Folding arms and legs on a multicopter need a catch that works by hand, without tools. The same catch is used in ten places.

Measured from the axis of the caught tube:
- Tube 16 mm, arriving sideways, midway between two plates 22 mm apart
- M2.5 screws come through both 2 mm plates, 14 and 21 mm behind the axis
- It stops the tube at the end of its swing
- It keeps the plates at their spacing
- The tube must leave at a push of 95 to 145 N
- Rotor thrust presses the tube towards one plate with 75 N
- Outdoors, many cycles
- 30,000 a year

The catch has to flex thousands of times and still carry 75 N across its jaws. A C-shaped moulding in PA6-GF30 does both in one piece.

The mouth is about 14.6 mm, so each jaw opens 0.7 mm to pass the tube. The jaws are 14 mm wide and thicken from 2.3 mm beside the tube's axis to 3.6 mm near the root, which spreads the bending. Their backs stand at least 0.6 mm off the plates, with more room at the lips. I estimate release at 110 N; that needs testing, since friction supplies much of it.

The lips sit slightly back on the tube and press it into the seat. The back of the seat is the end stop.

Behind it, a 22 mm high heel spaces the plates. It narrows to 7 mm, with a thin web between two rails. Each face has two 3.5 mm holes for brass inserts.

CAD program (FreeCAD, mm):

```python
"""Clip."""

import math
import FreeCAD as App
import Part
from FreeCAD import Vector

TUBE_D = 16
INSERT_D, INSERT_L = 3.5, 4  # the catalogue's hole for a brass heat-set insert M2.5 x 4
DRAFT = 1
HUB_GAP = 22  # between the centre plates
CLIP_W, HEEL_W, CLIP_HEEL = 14, 7, 24.5
CLIP_SCREWS = (14, 21)  # behind the tube's axis
CLIP_MOUTH, CLIP_LEAD, CLIP_TIP, CLIP_TIP_T, LIP_R = 14.5, 14, 7, 1.2, 1
JAW_PLAY, JAW_BACKSET = 0.6, 1.6  # the jaws' backs are one circle, set back from the seat, so that they thicken towards their roots
JAW_R = HUB_GAP / 2 - JAW_PLAY
JAW_FLAT_FROM, JAW_RELIEF, JAW_RELIEF_TO = 80, 1.2, 138  # the relief frees the jaw to that angle from the mouth
RAIL_FRONT, RAIL_T, CLIP_NECK = 9.6, 4.5, 6
WEB_T, WEB_H, WEB_FROM = 2.5, 9, 12
CLIP_PINCH = 0.4  # the lips stand this far back on the tube, so that the jaws press it into the seat
CLIP_HOLE_DEPTH = INSERT_L + 1
CLIP_DRAFT = 0.6


def sin(angle):
    return math.sin(math.radians(angle))


def cos(angle):
    return math.cos(math.radians(angle))


def tan(angle):
    return math.tan(math.radians(angle))


def arc(centre, start, end):
    """The shorter arc from start to end."""
    middle = centre + (start + end - centre * 2).normalize() * (start - centre).Length
    return Part.Arc(start, middle, end).toShape()


def fillet(before, corner, after, radius):
    """Centre, start and end of the arc that rounds a corner between two lines."""
    a, b = (before - corner).normalize(), (after - corner).normalize()
    half = a.getAngle(b) / 2
    reach = radius / math.tan(half)
    centre = corner + (a + b).normalize() * (radius / math.sin(half))
    return centre, corner + a * reach, corner + b * reach


def extrude_tapered(wire, amount, taper):
    """Extrude a closed wire along Z; it narrows by the taper."""
    end = wire.makeOffset2D(-abs(amount) * tan(taper), 2).Wires[0]
    return Part.makeLoft([wire, end.translated(Vector(0, 0, amount))], True, True)


def clip_profile():
    seat, high, rail = TUBE_D / 2, HUB_GAP / 2, HUB_GAP / 2 - RAIL_T
    relief, notch = JAW_R + JAW_RELIEF, -seat - CLIP_NECK - rail
    lip = Vector(math.sqrt(seat**2 - (CLIP_MOUTH / 2) ** 2) - CLIP_PINCH, CLIP_MOUTH / 2, 0)
    tip = Vector(CLIP_TIP, lip.y + (CLIP_TIP - lip.x) * tan(CLIP_LEAD), 0)
    tip_back = tip + Vector(0, CLIP_TIP_T, 0)
    centre = Vector(-JAW_BACKSET, 0, 0)
    flat = Vector(cos(JAW_FLAT_FROM), sin(JAW_FLAT_FROM), 0)
    root = Vector(cos(JAW_RELIEF_TO), sin(JAW_RELIEF_TO), 0)
    front = Vector(-RAIL_FRONT, math.sqrt(relief**2 - (RAIL_FRONT - JAW_BACKSET) ** 2), 0)

    # The lip's arc leaves the seat at a tangent; its corner with the lead-in is rounded
    drop = seat - lip.y
    lip_arc_r = (lip.x**2 + drop**2) / (2 * drop)
    lip_centre = Vector(0, seat - lip_arc_r, 0)
    along, across = Vector(cos(CLIP_LEAD), sin(CLIP_LEAD), 0), Vector(-sin(CLIP_LEAD), cos(CLIP_LEAD), 0)
    offset = lip + across * LIP_R - lip_centre
    run = math.sqrt((lip_arc_r + LIP_R) ** 2 - offset.dot(offset) + offset.dot(along) ** 2) - offset.dot(along)
    round_centre = lip_centre + offset + along * run
    round_start = lip_centre + (round_centre - lip_centre) * (lip_arc_r / (lip_arc_r + LIP_R))
    round_end = round_centre - across * LIP_R

    jaw_start, jaw_end = centre + flat * JAW_R, centre + root * JAW_R
    relief_start = centre + root * relief
    relief_end = (jaw_end + relief_start) * 0.5 + Vector(-root.y, root.x, 0) * (JAW_RELIEF / 2)
    tip_in = fillet(lip, tip, tip_back, 0.5)
    tip_out = fillet(tip, tip_back, jaw_start, 0.5)

    # Jaw, with its lip and lead-in
    half = [
        arc(lip_centre, Vector(0, seat, 0), round_start),
        arc(round_centre, round_start, round_end),
        Part.LineSegment(round_end, tip_in[1]).toShape(),
        arc(*tip_in),
        Part.LineSegment(tip_in[2], tip_out[1]).toShape(),
        arc(*tip_out),
        Part.LineSegment(tip_out[2], jaw_start).toShape(),
        arc(centre, jaw_start, jaw_end),
        Part.Arc(jaw_end, relief_end, relief_start).toShape(),
        arc(centre, relief_start, front),
    ]
    # Heel: a rail against each plate, which holds two inserts
    half += Part.makePolygon([
        front,
        Vector(front.x, high + 0.3, 0),
        Vector(-CLIP_HEEL, high + 0.3, 0),
        Vector(-CLIP_HEEL, rail, 0),
        Vector(notch, rail, 0),
    ]).Edges
    edges = half + [edge.mirror(Vector(0, 0, 0), Vector(0, 1, 0)) for edge in half]
    edges.append(Part.Arc(Vector(0, seat, 0), Vector(-seat, 0, 0), Vector(0, -seat, 0)).toShape())
    edges.append(Part.Arc(Vector(notch, rail, 0), Vector(notch + rail, 0, 0), Vector(notch, -rail, 0)).toShape())
    return Part.Wire(Part.sortEdges(edges)[0])


def web_outline():
    back, side = -WEB_FROM - CLIP_HEEL, WEB_H / 2
    corners = [
        Vector(back, -side, CLIP_W / 2),
        Vector(-WEB_FROM, -side, CLIP_W / 2),
        Vector(-WEB_FROM, side, CLIP_W / 2),
        Vector(back, side, CLIP_W / 2),
    ]
    rounds = [fillet(corners[i - 1], corners[i], corners[(i + 1) % 4], 1) for i in range(4)]
    edges = []
    for i in range(4):
        edges.append(arc(*rounds[i]))
        edges.append(Part.LineSegment(rounds[i][2], rounds[(i + 1) % 4][1]).toShape())
    return Part.Wire(edges)


# One half of the width, drawn with the profile in XY
high = HUB_GAP / 2
half = extrude_tapered(clip_profile(), CLIP_W / 2, CLIP_DRAFT)
half = half.common(Part.makeBox(3 * CLIP_HEEL, HUB_GAP, 2 * CLIP_W, Vector(-1.5 * CLIP_HEEL, -high, -CLIP_W)))

# The heel is narrower than the jaws, and thinned to a web between its rails
heel_r = JAW_R + JAW_RELIEF / 2
beside = Part.makeBox(
    CLIP_HEEL, 2 * HUB_GAP, CLIP_W / 2, Vector(1 - RAIL_FRONT - CLIP_HEEL, -HUB_GAP, HEEL_W / 2)
)
beside = beside.cut(
    Part.makeCone(heel_r, heel_r - CLIP_W / 2 * tan(DRAFT), CLIP_W / 2, Vector(-JAW_BACKSET, 0, HEEL_W / 2))
)
half = half.cut(beside)
half = half.cut(extrude_tapered(web_outline(), (WEB_T - CLIP_W) / 2, DRAFT))

clip = half.fuse(half.mirror(Vector(0, 0, 0), Vector(0, 0, 1))).removeSplitter()
for side in (1, -1):
    for behind in CLIP_SCREWS:
        clip = clip.cut(
            Part.makeCylinder(INSERT_D / 2, CLIP_HOLE_DEPTH, Vector(-behind, side * high, 0), Vector(0, -side, 0))
        )

# Stand the profile in YZ, with the width along X
placement = App.Placement(Vector(0, 0, 0), App.Rotation(Vector(1, 1, 1), 120))
result = clip.transformed(placement.toMatrix())
Part.show(result)
```
